The right side of a robot fox needs a soft cover from shoulder to rump that never touches the wheel. Datum: the floor under the middle of the wheel axis; "out" is measured from the centre plane.

- Box inside: side face 48 mm out, top edge 126 mm high, from 60 mm ahead to 160 mm behind.
- Back cover: its edge lies 53 mm out and 126 mm high, over this part.
- Rear cover: its turned-in edges, 6 mm wide, about 161 to 167 mm behind at the top and 165 to 171 mm at the bottom, meet this part's inner face 54.5 mm out at 114 high, 63.5 out at 91, and 74.5 out at 52.5.
- Chest cover: laps 6 to 10 mm over the outside, from 58 mm ahead.
- Tyre: 65 mm diameter, 54 to 79 mm out.
- Floor: keep 25 mm clear.
- Stroked and tugged by children; the lower edge behind the wheel must not stretch out. Ten a year.

The rear cover's points set the shape: upright at the shoulder, then spreading by 20 mm toward the floor. Felt 2 mm thick takes this from one flat pattern, 233 × 105 mm, which the laser cuts without fraying.

Along the top the felt rolls inward by 70 degrees on a 5 mm radius. It then rests on the box's edge at 126 mm and gives the back cover something to be sewn to.

A slanting bend turns the lower part out by 27 degrees and a second brings it back by 11. The bends climb toward the rump, so the side spreads most at the tail.

Over the wheel the lower edge is cut at about 70 mm, 5 mm above the tyre. Behind the wheel it drops, and there a hem is turned in with a flap of about 5 mm and stitched, which keeps that edge from stretching.

The part in CadQuery (millimetres):

```python
"""Right flank.

x runs forward from the wheel axis, y up from the floor, z outward; z = 0 is the upright part's inner face, 55 mm out from the centre plane.
The pattern is the left flank's, with x to the rear; it is mirrored at the end.
"""

import math
import cadquery as cq

FELT = 2
STITCH = (2.4, 0.6, 0.2)
STITCH_PITCH = 3.2
HEM_R = FELT
FLANK_BASE = (0, 100)
FLANK_STITCHES = ((62, 59), (170, 44.5))
FLANK = [(-58, 67), (13, 71), (25, 65), (48, 59), (92, 38), (162, 28.5), (175, 44), (170, 133.5), (-55, 133.5)]
FLANK_FOLDS = [((-65, 123.5), (180, 123.5), -70, 5), ((172, 112), (-70, 58), 27, 22), ((185, 98), (15, 56), -11, 36), ((190, 34.5), (48, 53.5), -180, HEM_R)]  # shoulder, flare, skirt, hem


def fold_width(angle, radius, thickness):
    """The width of pattern that a fold takes up; the middle layer keeps its length."""
    return math.radians(abs(angle)) * (radius + thickness / 2)


def fold_frame(fold, thickness):
    """x runs along the fold's near border, y across the fold."""
    start, end, angle, radius = fold
    start, end = cq.Vector(*start), cq.Vector(*end)
    plane = cq.Plane(start, end - start, cq.Vector(0, 0, 1))
    return cq.Location(plane) * cq.Location((0, -fold_width(angle, radius, thickness) / 2, 0))


def fold_line(fold, thickness, share):
    """The line of the pattern that lies this share of the way across the fold."""
    start, end, angle, radius = fold
    across = share * fold_width(angle, radius, thickness)
    line = cq.Edge.makeLine(cq.Vector(0, across, 0), cq.Vector(math.dist(start, end), across, 0))
    return line.moved(fold_frame(fold, thickness))


def fold_turn(fold, thickness, share):
    """The move that takes that line to its folded place."""
    *_, angle, radius = fold
    frame, axis = fold_frame(fold, thickness), thickness + radius if angle > 0 else -radius
    turn = cq.Location((0, 0, axis), (1, 0, 0), share * angle)
    return frame * turn * cq.Location((0, -share * fold_width(angle, radius, thickness), -axis)) * frame.inverse


def fold_section(pattern, fold, thickness, share):
    """The sheet's upright section along that line, before folding."""
    edge = fold_line(fold, thickness, share).intersect(pattern).Edges()[0]
    a, b, up = edge.startPoint(), edge.endPoint(), cq.Vector(0, 0, thickness)
    return cq.Wire.makePolygon([a, b, b + up, a + up], close=True)


def stitching(seam):
    """The places of the stitches along a line."""
    count = round(seam.Length() / STITCH_PITCH)
    return [cq.Location(cq.Plane(seam.positionAt(k / count), seam.tangentAt(k / count), cq.Vector(0, 0, 1))) for k in range(count + 1)]


def folded(pattern, thickness, base, folds, seam=None):
    """The flat at the base point stays; what lies left of a fold's line turns up by its angle. Stitches follow the seam's line."""
    strips = []
    for fold in folds:
        near, far = fold_line(fold, thickness, 0), fold_line(fold, thickness, 1)
        strips.append(outline_of([near.startPoint(), near.endPoint(), far.endPoint(), far.startPoint()]))
    flats = pattern.cut(*strips).Faces()

    base_point = cq.Vertex.makeVertex(*base, 0)
    placed = [(min(flats, key=lambda flat: flat.distance(base_point)), cq.Location())]
    pieces = []
    for flat, place in placed:
        pieces.append(cq.Solid.extrudeLinear(flat, cq.Vector(0, 0, thickness)).moved(place))
        for fold in folds:
            if flat.distance(fold_line(fold, thickness, 0)) >= 0.001:
                continue
            steps = 3 + round(abs(fold[2]) / 20)
            sections = [
                fold_section(pattern, fold, thickness, k / steps).moved(place * fold_turn(fold, thickness, k / steps))
                for k in range(steps + 1)
            ]
            pieces.append(cq.Solid.makeLoft(sections))
            far = fold_line(fold, thickness, 1)
            placed.append((min(flats, key=lambda flat: flat.distance(far)), place * fold_turn(fold, thickness, 1)))
    sheet = cq.Workplane("XY").newObject(pieces).combine()

    if seam:
        start, end = seam
        stitch = cq.Workplane("XY", origin=(0, 0, thickness - STITCH[2])).box(*STITCH, centered=(True, True, False)).val()
        stitches = []
        for spot in stitching(cq.Edge.makeLine(cq.Vector(*start), cq.Vector(*end))):
            at = cq.Vertex.makeVertex(*spot.toTuple()[0])
            for flat, place in placed:
                if flat.distance(at) < 0.001 and flat.outerWire().distance(at) > STITCH[0] / 2:
                    stitches.append(stitch.moved(place * spot))
        sheet = sheet.cut(cq.Workplane(obj=cq.Compound.makeCompound(stitches)))
    return sheet


def outline_of(points):
    return cq.Face.makeFromWires(cq.Wire.makePolygon(points, close=True))


def make_left_flank():
    """Its shoulder rolls in under the back's edge, and rests on the box."""
    return folded(outline_of([cq.Vector(*point) for point in FLANK]), FELT, FLANK_BASE, FLANK_FOLDS, FLANK_STITCHES)


part = make_left_flank()

result = part.mirror("YZ")
```
